- The bare metal of a hand grip, on which a patient pushes himself up from sitting.
- It plugs into a horizontal socket with a 22.2 bore, whose mouth is 42 behind the grip's upright axis. A clamp stands 7 ahead of the mouth.
- The therapist slides and turns it by hand.
- A foam sleeve, 22 bore and 114 long, goes on the upright part; a ribbed plug closes the top and fits an 18 bore.
- Load: 500 N straight down on the top, with the grip upright or turned 17° to the side.
- Hands touch it all day, and it is wiped with disinfectant.
- 80 a year.

Hands and disinfectant wear through any coating on a sliding tube, so this is 304, polished. Socket and plug fix the tube at 22 × 2.

One bend joins two straight legs. Its radius is 33 mm, one and a half diameters, and it ends 9 short of the socket, 2 clear of the clamp.

The upright leg is 150 from the corner: 33 of bend, 114 of foam and 3 to spare. The other leg is 130, so 88 mm, four diameters, sit in the socket.

At the mouth 500 N × 42 = 21 N m acts on 577 mm³: 36 MPa. Drawn out by another 40 mm, it still has 48 in the socket and sees 71 MPa, a third of yield.

Turned 17°, the top stands 150 × sin 17° = 44 mm to the side, and 500 N there add a twist of 22 N m, or 19 MPa of shear. With the 71 MPa that makes 78, under two fifths of yield. The clamp alone keeps the round tube from turning, so it must be tried with 22 N m on a polished stem.

Nothing on a plain tube shows where those 40 mm end, so it can be drawn out too far and give way under the patient. This one has a line etched round the horizontal leg, 55 from its end: the whole line is out of the clamp when 48 are left in the socket. It only warns, so the instructions for use must say that the tube goes out no further.

The line is 1 wide and 0.1 deep, and is etched after polishing, which would blur it. On the 544 mm³ left under it, 500 N × 75 make 69 MPa, or 77 with the twist, so the mouth stays the worst place.

Both sides use the same piece, since it turns freely.

CAD program (build123d, mm):

```python
"""Grip stem."""

from functools import cache
from build123d import *

TUBE_WALL = 2
STEM_D = 22
STEM_BEND = 33
STEM_IN = 130
STEM_UP = 150
LINE_AT = 55  # from the horizontal leg's end: 48 in the socket and 7 in the clamp
LINE_W = 1
LINE_DEEP = 0.1
CUT = Mode.SUBTRACT


def bent_tube(corners, radius, d, wall):
    with BuildLine() as line:
        FilletPolyline(*corners, radius=radius)
    with BuildSketch(Plane(corners[0], z_dir=Vector(corners[1]) - Vector(corners[0]))) as section:
        Circle(d / 2)
        Circle(d / 2 - wall, mode=CUT)
    sweep(section.sketch, line.wire())


STEM_CORNERS = [(0, STEM_IN, 0), (0, 0, 0), (0, 0, STEM_UP)]


@cache
def make_grip_stem():  # origin: the corner of its two legs
    with BuildPart() as stem:
        bent_tube(STEM_CORNERS, STEM_BEND, STEM_D, TUBE_WALL)
        with BuildSketch(Plane.XZ.offset(LINE_AT - STEM_IN)):  # the etched line: drawn out no further than this
            Circle(STEM_D / 2 + 1)
            Circle(STEM_D / 2 - LINE_DEEP, mode=CUT)
        extrude(amount=LINE_W, mode=CUT)
    return stem.part


result = make_grip_stem()
```
